This shaft links two chain stages in the wheel drive of a pipeline machine, and is also the pivot of the arm that carries motor and wheel. Positions run along the shaft from the wheel's middle plane.

- Two 6306 ball bearings (30 × 72 × 19 mm) carry it. Their inner faces lie at −67 and +97 mm.
- Outside them, flange bearings of 30 mm bore carry the arm and reach to −142 and +172 mm. Each loads the shaft with up to 10 kN, 44 mm from the next ball bearing's centre.
- Two sprockets of 35 mm bore, with 10 mm keyways, fill +30 to +61 and +61 to +91 mm. They pass on 171 N m, and 1.5 times that at starting.
- The bearings are pressed on from the ends. 60 shafts a year.

The arm's load bends the shaft most, at the ball bearings: 10,000 × 44 over 2,650 mm³ gives 166 MPa in the 30 mm journal. It reverses with every turn, so I choose tempered 42CrMo4. Even that isn't enough with a sharp corner between seat and shoulder, which raises the stress there about threefold, to the 500 MPa or so at which this steel tires. So both corners have a radius of 1 mm; the peak is then about 2.1 × 166 = 350 MPa, and the bearing's own corner, 1.1 mm at least, clears it.

The body is 35 mm thick between shoulders at −67 and +97 mm, which locate the ball bearings. Their seats are 30.01 mm for a press fit and 20 mm long. Beyond them the shaft drops to 29.97 mm, so the ball bearings slide on freely until they reach their seats, and the flange bearings fit by hand. It ends 1.2 mm beyond each flange bearing, 317 mm long in all.

One keyway, 10 mm wide, 5 mm deep and 56 mm long, runs from +32 to +88 mm. A single key then drives both sprockets and keeps them in step.

The shaft is turned from bright bar on a centre, then the keyway is milled.

The part in FreeCAD (millimetres):

```python
"""Countershaft."""

import FreeCAD as App
import Part
from FreeCAD import Vector

CARRIER_T = 15
CARRIER_LOW = -72
CARRIER_HIGH = 102
SHAFT_D = 35
JOURNAL_D = 30
SHAFT_BEARING_W = 19
SHOULDER_FILLET = 1  # between seat and shoulder, against fatigue; the bearing's own corner is 1.1 at least
SNAP_RING_Z = 5
SHOULDERS = (CARRIER_LOW + SNAP_RING_Z, CARRIER_HIGH - SNAP_RING_Z)
ARM_T = 12
ARM_LOW, ARM_HIGH = CARRIER_LOW - CARRIER_T - 1, CARRIER_HIGH + CARRIER_T + 1
KEY_L = 56
KEY_W = 10
KEY_H = 8
KEY_DEPTH = 5
KEY_T = 60
UNIT_H = 42.2
SHAFT_ENDS = (ARM_LOW - ARM_T - UNIT_H - 1.2, ARM_HIGH + ARM_T + UNIT_H + 1.2)


def half_section(*corners):
    """The section of a round piece: corners (radius, z), or (radius, z, chamfer)."""
    points = []
    for before, corner, after in zip(corners[-1:] + corners, corners, corners[1:] + corners):
        here = Vector(corner[0], 0, corner[1])
        if corner[2:]:
            points += [here + (Vector(p[0], 0, p[1]) - here).normalize() * corner[2] for p in (before, after)]
        else:
            points.append(here)
    return Part.Face(Part.makePolygon(points + points[:1]))


def turned(*corners):
    return half_section(*corners).revolve(Vector(0, 0, 0), Vector(0, 0, 1), 360)


def shaft_blank():
    """The bearings are pressed against its shoulders (k6); its ends slide through them, and into the flange units (h8)."""
    body, seat, end = SHAFT_D / 2, JOURNAL_D / 2 + 0.005, JOURNAL_D / 2 - 0.015
    (low, high), (first, last), land = SHOULDERS, SHAFT_ENDS, SHAFT_BEARING_W + 1
    return turned((0, first), (end, first, 1), (end, low - land - 2), (seat, low - land), (seat, low), (body, low, 0.5),
                  (body, high, 0.5), (seat, high), (seat, high + land), (end, high + land + 2), (end, last, 1), (0, last))


def keyway():
    x, r = SHAFT_D / 2 - KEY_DEPTH, KEY_W / 2
    low, high = KEY_T - KEY_L / 2 + r, KEY_T + KEY_L / 2 - r
    outline = Part.Wire([
        Part.LineSegment(Vector(x, r, low), Vector(x, r, high)).toShape(),
        Part.Arc(Vector(x, r, high), Vector(x, 0, high + r), Vector(x, -r, high)).toShape(),
        Part.LineSegment(Vector(x, -r, high), Vector(x, -r, low)).toShape(),
        Part.Arc(Vector(x, -r, low), Vector(x, 0, low - r), Vector(x, r, low)).toShape(),
    ])
    return Part.Face(outline).extrude(Vector(KEY_H, 0, 0))


blank = shaft_blank()
corners = [edge for edge in blank.Edges if isinstance(edge.Curve, Part.Circle)
           and edge.Curve.Radius < JOURNAL_D / 2 + 1 and round(edge.Curve.Center.z, 3) in SHOULDERS]
shaft = blank.makeFillet(SHOULDER_FILLET, corners)
shaft = shaft.cut(keyway())

result = shaft
Part.show(result)
```
